A 96 g battery, 72 x 30 x 22 mm, is strapped on top of a quadcopter's aluminium deck and must not slide in hard turns or rest on anything sharp; this piece lies between them. From the craft's centre, nose toward +y, the pack's middle is at y 4, or at y -9 when an extra camera is carried. The deck is 30 mm wide, with an 18 mm tongue that ends at y 37. Two screw heads, 5.7 mm across and 1.65 mm high, stand at (±12, 24.8). Flush screws at (0, -16) and (0, 4) should stay within reach. A window for the power leads spans x 4 to 12.8 and y -49.9 to -33.3. Eight hundred are used each year.

Grip and a flat bed for the pack are all that is asked, so the pad is a flat piece of rubber, die cut and stuck to the deck.

It is 3 mm thick, which holds the pack 1.35 mm above the two screw heads. The pad is 27 mm wide behind them and narrows to 16 mm to pass between them. It then follows the deck's tongue to y 36, so the pack's nose is supported too.

At the rear it runs to y -46, because the pack reaches y -45 when it is moved aft. The right rear corner is cut away, 0.5 mm clear of the lead window.

A slot 8 mm wide, from y -32 to 30, leaves the two flush screws open to a key with the pad in place. All corners are rounded, which keeps the die simple and gives no points to peel.

The part in CadQuery (millimetres):

```python
"""Battery pad. Runs on between the two front screws, and keeps the pack off their heads."""

from math import asin, atan2, cos, hypot, sin
import cadquery as cq


def both(half):
    """A whole outline from the circles of its right half."""
    return half + [(-x, y, r) for x, y, r in reversed(half) if x]


def tangents(circles):
    """Start and end of the straight from each circle to the next."""
    runs = []
    for (x0, y0, r0), (x1, y1, r1) in zip(circles, circles[1:] + circles[:1]):
        a = atan2(y1 - y0, x1 - x0) + asin((r0 - r1) / hypot(x1 - x0, y1 - y0))
        runs.append(((x0 + r0 * sin(a), y0 - r0 * cos(a)), (x1 + r1 * sin(a), y1 - r1 * cos(a))))
    return runs


def outline(circles):
    """The belt that runs anticlockwise round circles (x, y, r); r < 0 is a hollow."""
    runs = tangents(circles)
    belt = cq.Workplane("XY").moveTo(*runs[0][0])
    for (_, end), following in zip(runs, runs[1:] + runs[:1]):
        belt = belt.lineTo(*end).tangentArcPoint(following[0], relative=False)
    return belt.close()


TONGUE_HALF = 8
TONGUE_END = 37
WINDOW_Y = -41.6
WINDOW_L = 16.6
PAD_T, PAD_HALF, PAD_REAR, PAD_NOTCH = 3, 13.5, -46, WINDOW_Y + WINDOW_L / 2 + 0.5
PAD = [(2 - PAD_HALF, PAD_REAR + 2, 2), (1.5, PAD_REAR + 2, 2), (4.5, PAD_NOTCH - 1, -1), (PAD_HALF - 2, PAD_NOTCH + 2, 2),
       *both([(PAD_HALF - 2, 19.2, 2), (TONGUE_HALF + 3, 24.2, -3), (TONGUE_HALF - 3, TONGUE_END - 4, 3)])]
PAD_SLOT = [(0, -28, 4), (0, 26, 4)]

result = outline(PAD).extrude(PAD_T).cut(outline(PAD_SLOT).extrude(PAD_T))
```
